A high-voltage cubicle's door may open only when its earthing switch is closed, and this piece on the inside of the door is what a 6 mm thick hook on the earthing shaft catches. Measured from the door's outer face, the 2 mm skin comes first and the shaft's axis lies 350 mm behind; the hook's bow runs between radii of 276 and 302 mm, and the piece sits centred 7 mm above the axis, where the bow's end stops level with the axis once the earth is on and the hook's spoke stands up to 2 mm above it when the earth is off. The door's frame is 17 mm from the hook's middle plane on the lock side, a person may pull with 250 N at the door's free edge, 482 mm from the hinges against 469 mm for the hook, and 120 pieces are needed a year.

The catch needs a toe behind the bow and an arm that carries it back to the door. A flat piece laser-cut from 6 mm S235 does both, welded to the skin.

The bow's inner edge is 350 - 276 = 74 mm behind the door's face. The toe starts at 77 mm, leaving the hook 3 mm to swing. The arm stands on the hinge side, 5 mm from the hook, because the frame is close on the other side.

Being 6 mm thick, the piece stays 4 mm above the bow's end when the earth is on, and 2 mm above the spoke when it is off.

A pull of 250 x 482 / 469 = 257 N bends the arm beside the toe, where it is 23 mm wide: 257 x 22 / 515 = 11 MPa. The arm widens to a 42 mm foot, which spreads the pull over the thin skin.

The part in build123d (millimetres):

```python
"""Door keeper. Welded to the door's skin; its toe reaches behind the hook's bow."""

import math
from build123d import *

SHEET = 2
CUBICLE_D = 800
SIDE_H = 1700
RELAY_D, RELAY_SIDE_H = 950, 1850  # the two relay cubicles of section 1
MOUNT_BACK = 30
INSULATOR_H = 130
INSULATOR_ROW = 210
CONTACT_T = 6
TONGUE_OUT = 60
TONGUE_DOWN = 40
LUG_DOWN = 100
BLADE_Y = -INSULATOR_H - TONGUE_OUT
SHAFT_Y = -35
CRANK_R = 60
EARTH_BLADE_L = 230
SWITCH_CRANK_R = 50
HOOK_RS = (276, 302)
HOOK_T = 6
FUSE_BODY = 292
FUSE_CAP = (45, 33)
FUSE_PITCH = FUSE_BODY + FUSE_CAP[1]
SWITCH_Z = 1270
BUS_ISOLATOR_Z, LINE_ISOLATOR_Z = SWITCH_Z + RELAY_SIDE_H - SIDE_H, 480
VT_ISOLATOR_Z = BUS_ISOLATOR_Z - LUG_DOWN
PIVOT_Y = -50
HANDLE_SWING = 140
SHORT_SWING = 120  # two handles of the VT cubicle stand close over each other
ARM_R = 36
ARM_SETTINGS = (-25, 0, 25, 50)
AXES = {"x": (Plane.YZ, Vector(1, 0, 0)), "y": (Plane.XZ, Vector(0, 1, 0)), "z": (Plane.XY, Vector(0, 0, 1))}


def about(size, middle=0):
    return middle - size / 2, middle + size / 2


def polar(centre, radius, angle):
    return centre[0] + radius * math.cos(math.radians(angle)), centre[1] + radius * math.sin(math.radians(angle))


def bearing(start, end):
    return math.degrees(math.atan2(end[1] - start[1], end[0] - start[0]))


def elbow(centre, arm, pin, link, side):
    """The angle of an arm about centre whose tip a link ties to pin."""
    far = math.dist(centre, pin)
    return bearing(centre, pin) + side * math.degrees(math.acos((arm**2 + far**2 - link**2) / (2 * arm * far)))


def slab(sketch, axis, span, mode=Mode.ADD):
    """Extrudes a sketch, drawn on the other two axes, over a span of this one."""
    plane, way = AXES[axis]
    extrude(Pos(way * min(span)) * plane.location * sketch, abs(span[1] - span[0]), dir=way, mode=mode)


def outline(points, r=0):
    with BuildSketch() as shape:
        Polygon(*points, align=None)
        if r:
            fillet(shape.vertices(), r)
    return shape.sketch


def linkage(x, z, shaft, swing=HANDLE_SWING, arm=CRANK_R):
    """A hand drive at x, z that turns a shaft at (y, z) through a rod: the lever hole to use, the rod, and the pins with the handle up and down."""
    pivot = (PIVOT_Y, z)
    slope = bearing(pivot, shaft) + math.degrees(math.asin(arm / math.dist(pivot, shaft)))
    setting = min(ARM_SETTINGS, key=lambda a: abs(a - slope))
    pins = [polar(pivot, ARM_R, 270 + setting + a) for a in about(swing)]
    half = math.degrees(math.asin(math.dist(*pins) / (2 * arm)))
    length = 5 * round(math.dist(pins[0], polar(shaft, arm, slope + 90 + half)) / 5)
    cranks = [elbow(shaft, arm, pin, length, -1) % 360 for pin in pins]
    return {"x": x, "z": z, "shaft": shaft, "swing": swing, "setting": setting, "rod": length, "pins": pins, "cranks": cranks, "arm": arm}


def earthing(x, z, depth, contact_z, proud=0, shut=0, swing=HANDLE_SWING):
    """The same for an earthing shaft whose blades, at the angle shut, meet tongues at contact_z."""
    contact = (depth - MOUNT_BACK + BLADE_Y - proud, contact_z)
    return {**linkage(x, z, polar(contact, -EARTH_BLADE_L, shut), swing), "shut": shut}


ROTOR_Y = RELAY_D - MOUNT_BACK + BLADE_Y
TERMINAL_Z = SWITCH_Z - INSULATOR_ROW - FUSE_PITCH
VT_TERMINAL_Z = VT_ISOLATOR_Z - INSULATOR_ROW
DRIVES = {
    "Switch rod": linkage(328, 1297, (CUBICLE_D - MOUNT_BACK + SHAFT_Y, SWITCH_Z), arm=SWITCH_CRANK_R),
    "Earthing rod": earthing(328, 783, CUBICLE_D, TERMINAL_Z - TONGUE_DOWN),
    "Fuse isolator rod": linkage(328, 1297, (CUBICLE_D - MOUNT_BACK + BLADE_Y, SWITCH_Z)),
    "Bus isolator rod": linkage(-344, 1100, (ROTOR_Y, BUS_ISOLATOR_Z)),
    "Line isolator rod": linkage(344, 1100, (ROTOR_Y, LINE_ISOLATOR_Z)),
    "Breaker earthing rod": earthing(-344, 565, RELAY_D, BUS_ISOLATOR_Z - INSULATOR_ROW - TONGUE_DOWN, CONTACT_T),
    "Line earthing rod": earthing(344, 565, RELAY_D, LINE_ISOLATOR_Z - INSULATOR_ROW - TONGUE_DOWN, CONTACT_T),
    "VT isolator rod": linkage(-344, 1330, (ROTOR_Y, VT_ISOLATOR_Z), SHORT_SWING),
    "VT earthing rod": earthing(-344, 920, RELAY_D, VT_TERMINAL_Z - TONGUE_DOWN, CONTACT_T, swing=SHORT_SWING),
    "Bus earthing rod": earthing(344, 920, RELAY_D, VT_ISOLATOR_Z + INSULATOR_ROW + TONGUE_DOWN, shut=-35),
}

toe = DRIVES["Earthing rod"]["shaft"][0] - HOOK_RS[0] + 3
with BuildPart() as keeper:
    slab(outline([(-50, SHEET), (-8, SHEET), (-8, toe), (5, toe), (5, toe + 16), (-26, toe + 16), (-50, 12)]), "z", about(HOOK_T))

result = keeper.part
```
